After a motor's stator is wound, each slot still has an open mouth and a bare lane between its two coils. Close the one and fill the other with a single part, slid in from the end. Twelve a motor, 360,000 a year.

Datum is the motor's axis, with the slot's centre line on +X. The neighbouring teeth stand at ±15° and are 4.2 mm wide. Their shoulders lie 16.4 mm out along each tooth, and the mouth between them is 1.8 mm wide. A liner covers the slot's walls and laps inward over the shoulders; its inner face is 0.23 mm off the iron. It is 45.6 mm long, 2.5 mm more than the stack at each end.

The coils start 17.7 mm out along each tooth and leave a 1.6 mm lane, up to the slot's floor at radius 25.2. The winding carries 230 V and may reach 130 °C. Resin fixes everything afterwards.

The section is a foot with a stem. The foot lies on the liner's laps and is about 4.4 mm across at its widest, so it can't drop through the 1.8 mm mouth. It fills the height between liner and coils, about 1 mm, with 0.1 mm of play below the wire. Its underside is a shallow V, because the two tooth shoulders lean towards each other.

The stem is 1.4 mm thick at its root, which leaves 0.1 mm to each coil, and tapers by 1° a side. It reaches almost to the liner at the slot's floor and keeps the two coils apart.

The part is as long as the liner, 45.6 mm, so the path from wire to iron stays long at the ends too. There the stem slopes back by 10° to find its way in between the coils. A cut length of extruded profile would lack those slopes. I mould it in flame-retardant PBT with glass, which is stiff enough to be pushed in from one end.

The part in CadQuery (millimetres):

```python
"""Slot wedge. Slid in after winding: its foot lies on the liner's lips and shuts the slot, and its stem parts the two coils."""

import math
import cadquery as cq

PLASTIC_DRAFT = 1
DIE_R = 0.2
SHEET, SHEETS = 0.35, 116
STACK_L = SHEET * SHEETS
TEETH = 12
TOOTH_PITCH = 360 / TEETH
TOOTH_W, TOOTH_TIP, SLOT_FLOOR = 4.2, 16.4, 25.2  # tip: along the tooth, floor: along the slot, from the axis
CREEPAGE = 2.5  # from the 230 V winding to earthed metal
LINER_T = 0.2
LINER_PLAY = 0.03
LINING = LINER_PLAY + LINER_T
LINER_L = STACK_L + 2 * CREEPAGE
COIL_FROM = 17.7
WEDGE_STEM_T, WEDGE_PLAY, WEDGE_NOSE = 1.4, 0.1, 10


def tan(degrees):
    return math.tan(math.radians(degrees))


def polar(r, degrees):
    return r * math.cos(math.radians(degrees)), r * math.sin(math.radians(degrees))


def on_tooth(u, v, degrees):
    """The point u along and v across the tooth that stands at that angle."""
    (a, b), (c, d) = polar(u, degrees), polar(v, degrees + 90)
    return a + c, b + d


def wedge_foot():
    """The lower and the upper corner of the wedge's foot, beside the tooth at the slot's +Y side."""
    return [on_tooth(u, -TOOTH_W / 2 - LINING - WEDGE_PLAY, TOOTH_PITCH / 2) for u in (TOOTH_TIP + LINING, COIL_FROM - WEDGE_PLAY)]


low, high = wedge_foot()
slope, top = tan(TOOTH_PITCH / 2), SLOT_FLOOR - LINING - WEDGE_PLAY
root = high[0] + (high[1] - WEDGE_STEM_T / 2) * slope
half = [low, high, (root, WEDGE_STEM_T / 2), (top, WEDGE_STEM_T / 2 - (top - root) * tan(PLASTIC_DRAFT))]
wedge = (
    cq.Workplane("XY")
    .polyline([(low[0] + low[1] * slope, 0), *[(x, -y) for x, y in half], *half[::-1]])
    .close()
    .extrude(LINER_L / 2, both=True)
    .edges("|Z")
    .filter(lambda e: e.Center().x < high[0] - WEDGE_PLAY or abs(e.Center().x - root) < 1e-4)
    .fillet(DIE_R)
)

# the stem's ends slope, to lead it in between the coils
nose = (
    cq.Workplane("XZ", origin=(root, 0, LINER_L / 2))
    .polyline([(0, 0), (top, -top * tan(WEDGE_NOSE)), (top, 0)])
    .close()
    .extrude(TOOTH_W, both=True)
)
wedge = wedge.cut(nose).cut(nose.mirror("XY"))

result = wedge
```
